- Holds the two gas ports of a wall-hung gas purifier, so that the pipework doesn't load the thin tubes behind them.
- Datum: housing axis and the inner face of the perforated front plate. Cooling air from the plate must pass the part.
- Ports at x = 0 and x = -28 mm: thread 7.94 mm, hexagon behind it 12.7 mm across flats and 4.5 mm high, flats parallel to x. They are already welded to the vessel, so the part slips over them from the front.
- From hexagon to compression nut there are 8.9 mm of thread. Plate, disc and jam nut use 4.7 mm.
- Housing: bore 88.6 mm, with three ribs to rest on, 6 mm behind the plate. M4 screws pass into them at 43 mm radius, at 0, 120 and 240 degrees from +x.
- Each port bears a 150 N push and 6 N m from a spanner.
- Indoors, 500 a year.

Two loads set the shape: a push, and a spanner's twist. Three arms run to the screws and leave the rest of the bore open for air.

The outlet is off-centre, so its 150 N puts 83 N on each of the two nearer arms. At the hub an arm of 10 x 6 mm sees 83 × 28.6 / 60 = 39.6 MPa, well below the yield of 6061-T6.

A slot 12.9 mm wide in the rear face holds both hexagons with 0.1 mm a side.  The slot is 3.5 mm deep and leaves a 2.5 mm floor; the full 6 mm would leave too little thread for the jam nut.

The screw holes are notches, because a 4.5 mm hole at 43 mm radius breaks through the 88 mm rim.

The outline is laser cut from 6 mm plate. The slot is milled, with round ends that suit the cutter. The part is anodised black.

The part in FreeCAD (millimetres):

```python
"""Port carrier. Takes the pipework's forces to the front screws; its slot holds the ports' hexagons against the spanner."""

import FreeCAD as App
import Part
from FreeCAD import Vector

M4_CLEAR = 4.5
SCREW_R = 43
PORT_X = (0, -28)  # inlet, outlet
PORT_HOLE = 8.3
PORT_AF = 12.7
CARRIER_D = 88
CARRIER_T = 6
CARRIER_FLOOR = 2.5
ARM_W = 10
HUB_W = 25
PORT_SPAN, PORT_MID = PORT_X[0] - PORT_X[1], sum(PORT_X) / 2
HEX_SLOT_L, HEX_SLOT_W = PORT_SPAN + 8, PORT_AF + 0.2
BOTTOM = -CARRIER_T


def slot(mid, span, width, height):
    """Slot along x, rising from the carrier's bottom; span is between the arcs' centres."""
    x1, x2, r = mid - span / 2, mid + span / 2, width / 2
    a, b = Vector(x1, -r, BOTTOM), Vector(x2, -r, BOTTOM)
    c, d = Vector(x2, r, BOTTOM), Vector(x1, r, BOTTOM)
    wire = Part.Wire([
        Part.LineSegment(a, b).toShape(),
        Part.Arc(b, Vector(x2 + r, 0, BOTTOM), c).toShape(),
        Part.LineSegment(c, d).toShape(),
        Part.Arc(d, Vector(x1 - r, 0, BOTTOM), a).toShape(),
    ])
    return Part.Face(wire).extrude(Vector(0, 0, height))


def three_around(shape):
    return [shape.rotated(Vector(0, 0, 0), Vector(0, 0, 1), angle) for angle in (0, 120, 240)]


def screw_notches():
    return three_around(slot(SCREW_R + M4_CLEAR / 2, M4_CLEAR, M4_CLEAR, CARRIER_T))


def carrier_outline():
    arm = Part.makeBox(CARRIER_D / 2, ARM_W, CARRIER_T, Vector(0, -ARM_W / 2, BOTTOM))
    hub = slot(PORT_MID, PORT_SPAN, HUB_W, CARRIER_T)
    outline = hub.multiFuse(three_around(arm)).removeSplitter()
    outline = outline.common(Part.makeCylinder(CARRIER_D / 2, CARRIER_T, Vector(0, 0, BOTTOM)))
    return outline.cut(screw_notches())


carrier = carrier_outline()
carrier = carrier.cut(slot(PORT_MID, HEX_SLOT_L, HEX_SLOT_W, CARRIER_T - CARRIER_FLOOR))
for x in PORT_X:
    carrier = carrier.cut(Part.makeCylinder(PORT_HOLE / 2, CARRIER_T, Vector(x, 0, BOTTOM)))

result = carrier.removeSplitter()
Part.show(result)
```
